Three identical jaws grip the side of an oil filter and turn it. Each swings on a post, driven by a central pinion.

Heights are from the underside of the jaw's hub.

- Post: 11.85 mm diameter, 27 mm from the pinion's axis. Plates lie 0.2 mm below the hub and 5.2 mm above the datum; the jaw needs about 0.4 mm of end play.
- Pinion: 15 teeth, module 1.5, 20° pressure angle, shift +0.3, tip radius 13.1 mm. The jaw turns at three quarters of its speed.
- Filters: 63 to 102 mm diameter, centred on the pinion, oily paint. Their grippable wall lies 19 to 38 mm below the datum. Marks are allowed.
- The jaw grips folded to either side of straight out, up to 110°.
- The lower plate is 3.5 mm thick, with 17 mm lobes round the posts and R34 hollow flanks 24.8 mm from the centre.
- Foot load: 2.5 kN outward at 102 mm; 1.6 kN, with 635 N of drag, at 63 mm.
- 150,000 a year, from plain press dies.

One bent strip of 5 mm C45 makes hub, arm, leg and foot. It is blanked, its teeth are milled because a plain die leaves no usable flank, and it is bent cold and hardened to 48 HRC.

The hub is cut as a 20-tooth gear, with the arm in place of three gaps. The other 17 let it fold both ways.

The arm is 14 mm wide. At 2.5 kN the inside of the bend averages about 1,280 MPa, against a yield near 1,400: a proof load only. The 9.5 mm inside radius keeps the outer fibre's stretch to 21 %.

At 63 mm the foot needs a hold of at least 635/1,600 = 0.4, more than oily paint gives. So it is cupped to R16 and its sides are milled sharp, which leaves either edge 1.6 mm proud to bite. The cupped length reaches from about 23 to 34 mm below the datum. The leg leans in 2°; under full load it springs out and the foot's top bears.

The part in FreeCAD (millimetres):

```python
"""Jaw."""

from math import acos, atan, atan2, cos, pi, radians, sin, sqrt, tan

import FreeCAD as App
import Part
from FreeCAD import Vector

MODULE = 1.5
PRESSURE_ANGLE = 20
JAW_TEETH = 20
JAW_SHIFT = 0.25
BACKLASH = 0.15  # off each gear
HUB_R = 16.8
TIP_R = 0.4
JAW_GAPS = [360 / JAW_TEETH * k for k in range(2, JAW_TEETH - 1)]  # the arm takes the place of three
JAW_T, JAW_W = 5, 14
JAW_BORE = 12
ARM_L, LEAN = 24.5, 2
BEND_R = 9.5  # 1.9 thicknesses, so that C45 bends cold without cracking
KNEE = App.Placement(Vector(ARM_L, 0, -BEND_R), App.Rotation(Vector(0, 1, 0), LEAN)) * App.Placement(
    Vector(BEND_R, 0, 0), App.Rotation())  # where the bend ends, inside
LEG_L, STEP_L, FOOT_L, LAG = 10, 3, 11.5, 1.5
CUP_R = 16  # the foot is cupped and its sides then cut, so that either edge stands proud and bites
FLARE, FLARE_L, FLARE_R = 0.3, 4, 0.8  # the arm widens into the first tooth


def polar(radius, angle):
    return Vector(radius * cos(angle), radius * sin(angle), 0)


def line(start, end):
    return Part.LineSegment(start, end).toShape()


def spline(points):
    curve = Part.BSplineCurve()
    curve.interpolate(points)
    return curve.toShape()


def tooth_gap(teeth, shift):
    """One involute tooth gap with a full round root, on +X, as edges from tip to tip."""
    alpha = radians(PRESSURE_ANGLE)
    base = MODULE * teeth / 2 * cos(alpha)
    root, foot = (MODULE * (teeth / 2 + shift + k) for k in (-1.25, -0.75))
    half = (pi / 2 - 2 * shift * tan(alpha) + BACKLASH / MODULE) / teeth - tan(alpha) + alpha

    # the tip's round touches both the involute and the hub's circle
    reach = sqrt((HUB_R - TIP_R) ** 2 - base ** 2)
    first, last = tan(acos(base / foot)), (reach + TIP_R) / base
    rolls = [first + (last - first) * k / 5 for k in range(6)]
    flank = [polar(base * sqrt(1 + u * u), half + u - atan(u)) for u in rolls]
    angle = half + last - atan(reach / base)
    middle = polar(HUB_R - TIP_R, angle) + polar(TIP_R, (angle + half + last - pi / 2) / 2)
    tip = [flank[-1], middle, polar(HUB_R, angle)]

    low_flank, low_tip = ([Vector(p.x, -p.y, 0) for p in reversed(points)] for points in (flank, tip))
    return [
        Part.Arc(*low_tip).toShape(),
        spline(low_flank),
        Part.Arc(low_flank[-1], Vector(root, 0, 0), flank[0]).toShape(),
        spline(flank),
        Part.Arc(*tip).toShape(),
    ]


def arc_about(centre, start, end):
    """The shorter arc from start to end."""
    middle = (start - centre + end - centre).normalize() * (start - centre).Length
    return Part.Arc(start, centre + middle, end).toShape()


def jaw_outline():
    """The toothed hub and the arm, up to the bend."""
    origin = Vector(0, 0, 0)
    x = sqrt(HUB_R ** 2 - (JAW_W / 2 + FLARE) ** 2)
    flare = Vector(x + FLARE_L, JAW_W / 2, 0)
    ends = [Vector(ARM_L, -JAW_W / 2, 0), Vector(ARM_L, JAW_W / 2, 0)]

    # the fillet touches both the flare and the hub's circle
    flare_r = (FLARE_L ** 2 + FLARE ** 2) / (2 * FLARE)
    flare_centre = flare + Vector(0, flare_r, 0)
    reach, apart = HUB_R + FLARE_R, flare_centre.Length
    angle = atan2(flare_centre.y, flare_centre.x) - acos(
        (reach ** 2 + apart ** 2 - (flare_r - FLARE_R) ** 2) / (2 * reach * apart))
    fillet_centre = polar(reach, angle)
    on_hub = polar(HUB_R, angle)
    on_flare = flare_centre + (fillet_centre - flare_centre).normalize() * flare_r

    shoulder = [
        line(ends[1], flare),
        arc_about(flare_centre, flare, on_flare),
        arc_about(fillet_centre, on_flare, on_hub),
    ]
    edges = [line(ends[0], ends[1]), *shoulder]
    gap = tooth_gap(JAW_TEETH, JAW_SHIFT)
    last = on_hub
    for angle in JAW_GAPS:
        turned = [edge.rotated(origin, Vector(0, 0, 1), angle) for edge in gap]
        edges += [arc_about(origin, last, turned[0].firstVertex().Point), *turned]
        last = turned[-1].lastVertex().Point
    edges.append(arc_about(origin, last, Vector(on_hub.x, -on_hub.y, 0)))
    edges += [edge.mirror(origin, Vector(0, 1, 0)) for edge in reversed(shoulder)]
    return Part.Face(Part.Wire(edges))


def leg_edge(x, width, z, cupped=False):
    """The edge across the strip at x, straight or cupped."""
    sag = CUP_R + x - sqrt((CUP_R + x) ** 2 - (width / 2) ** 2) if cupped else 0
    left, right = Vector(x - sag, -width / 2, z), Vector(x - sag, width / 2, z)
    return Part.Arc(left, Vector(x, 0, z), right).toShape() if cupped else line(left, right)


def leg_solid(width, foot):
    """The leg and the cupped foot, under the bend; the outer face steps `LAG` deeper than the inner one."""
    toe = -LEG_L - STEP_L - foot
    faces, skins = [], []
    for x, lag in (0, 0), (JAW_T, LAG):
        shin, cup = -LEG_L - lag, -LEG_L - STEP_L - lag
        edges = [
            leg_edge(x, width, 0),
            leg_edge(x, width, shin),
            leg_edge(x, width, cup, cupped=True),
            leg_edge(x, width, toe, cupped=True),
        ]
        faces += [
            edges[0].extrude(Vector(0, 0, shin)),
            Part.makeRuledSurface(edges[1], edges[2]),
            edges[2].extrude(Vector(0, 0, toe - cup)),
        ]
        skins.append(edges)
    inner, outer = skins

    # top and toe
    for a, b in (inner[0], outer[0]), (inner[-1], outer[-1]):
        faces.append(Part.Face(Part.Wire([
            a,
            line(a.lastVertex().Point, b.lastVertex().Point),
            b,
            line(b.firstVertex().Point, a.firstVertex().Point),
        ])))

    # sides
    around = inner + outer[::-1]
    for points in [e.firstVertex().Point for e in around], [e.lastVertex().Point for e in around]:
        faces.append(Part.Face(Part.makePolygon(points + points[:1])))
    return Part.makeSolid(Part.makeShell(faces))


def bent_leg(width, foot):
    """The bend, the leg and the cupped foot, as a strip of that width."""
    corners = [(-width / 2, 0), (width / 2, 0), (width / 2, JAW_T), (-width / 2, JAW_T), (-width / 2, 0)]
    section = Part.Face(Part.makePolygon([Vector(ARM_L, y, z) for y, z in corners]))
    bend = section.revolve(Vector(ARM_L, 0, -BEND_R), Vector(0, 1, 0), 90 + LEAN)
    leg = leg_solid(width, foot)
    leg.Placement = KNEE
    return bend.fuse(leg)


jaw = jaw_outline().extrude(Vector(0, 0, JAW_T))
jaw = jaw.cut(Part.makeCylinder(JAW_BORE / 2, JAW_T))
jaw = jaw.fuse(bent_leg(JAW_W, FOOT_L)).removeSplitter()

result = jaw
Part.show(result)
```
